Light from two rows of LED points must leave a ceiling lamp as one even band, through a cover that survives a 4 J knock, hosing and -20 to 60 °C. The cover is as long as its aluminium housing, 609 mm, and slides in from one end: the groove has its floor at h 43, an inner fence up to h 48 with its face at |y| 49.7, and an outer wall at |y| 56.3, overhung from h 49.6 to 56.5 by a lip whose inner edge is at |y| 54.5 (y from the centre plane, h from the end caps' ceiling side toward the cover's crown). Sealant is later gunned in beside the lip and needs a floor under it; end caps leave room up to h 86 with half-corners at (61, 49.5), (44.6, 79.3) and (24.7, 86), and 5,000 covers are needed a year. A soft silicone pad, 8 mm thick and squeezed to 6.3 mm, seals each end of cover and housing.

Opal polycarbonate blends the points and takes knocks better than acrylic. The section is constant, so it is extruded, sawn and annealed, with an even 2.5 mm wall and large radii on the faceted arch.

Its legs stand on the groove floor, 0.3 mm from the fence. A toe on each leg reaches out to |y| 56, so 1.5 mm of it lies under the lip and the cover can't lift out. The toe's top at h 49 leaves 0.6 mm for sliding, and closes the bottom of the sealant gap. That gap is 2 mm wide between leg and lip.

Over the 80 K from -20 to 60 °C the cover grows about 2.1 mm more than the aluminium. It therefore has no screw holes or snaps: the sealant shears, and the end pads, squeezed by 1.7 mm, follow the roughly 1 mm that each end moves. The crown at h 84 clears the caps by at least 1.8 mm.

CAD program (FreeCAD, mm):

```python
"""Diffuser."""

import FreeCAD as App
import Part
from FreeCAD import Vector

HALF_WIDTH, HEIGHT = 63, 88
CORNERS = [(45, 0), (62, 30), (HALF_WIDTH, 50), (46, 81), (25, HEIGHT)]  # one side of the cap's mouth
LEAST_RADIUS = 2.5
BODY_LENGTH = 609
TIP_RADIUS = 0.5
SHELF_H = 43
DIFFUSER_INSET, DIFFUSER_RADII, LEG_Y = 4, [5, 12, 12, 22, 50], 52.5
DIFFUSER_WALL, TOE, TOE_TOP = 2.5, 3.5, 49


def both_sides(half):
    """The places of one side, then their mirror images, in order round the section."""
    return [*half, *((-y, h) for y, h in reversed(half))]


def outline(inset, radii):
    """A bar of the faceted section, so far inside the cap's mouth."""
    points = [Vector(-BODY_LENGTH / 2, y, h) for y, h in both_sides(CORNERS)]
    mouth = Part.Face(Part.makePolygon(points + points[:1]))
    section = mouth.makeOffset2D(-inset, join=2)  # sharp corners
    bar = section.extrude(Vector(BODY_LENGTH, 0, 0))
    for (y, h), radius in zip(both_sides(CORNERS), radii + radii[::-1]):
        corner = Vector(0, y, h)
        edge = min(bar.Edges, key=lambda e: e.CenterOfMass.distanceToPoint(corner))
        bar = bar.makeFillet(max(radius - inset, LEAST_RADIUS), [edge])
    return bar


def band(half_width, h0, h1):
    """A full-length block across the section, between two heights."""
    return Part.makeBox(
        BODY_LENGTH, 2 * half_width, h1 - h0, Vector(-BODY_LENGTH / 2, -half_width, h0)
    )


inside = outline(DIFFUSER_INSET + DIFFUSER_WALL, DIFFUSER_RADII).common(
    band(LEG_Y - DIFFUSER_WALL, 0, HEIGHT)
)

diffuser = outline(DIFFUSER_INSET, DIFFUSER_RADII).common(band(LEG_Y, SHELF_H, HEIGHT))
# Each toe slides in under a lip with play, and makes the floor of a long seal
diffuser = diffuser.fuse(band(LEG_Y + TOE, TOE_TOP - DIFFUSER_WALL, TOE_TOP))
diffuser = diffuser.cut(inside).removeSplitter()

# The sharp corners are all on the legs and toes
tips = [
    e
    for e in diffuser.Edges
    if abs(e.tangentAt(e.FirstParameter).x) > 0.99
    and abs(e.CenterOfMass.y) > LEG_Y - DIFFUSER_WALL - TIP_RADIUS
]
diffuser = diffuser.makeFillet(TIP_RADIUS, tips)

result = diffuser
Part.show(result)
```
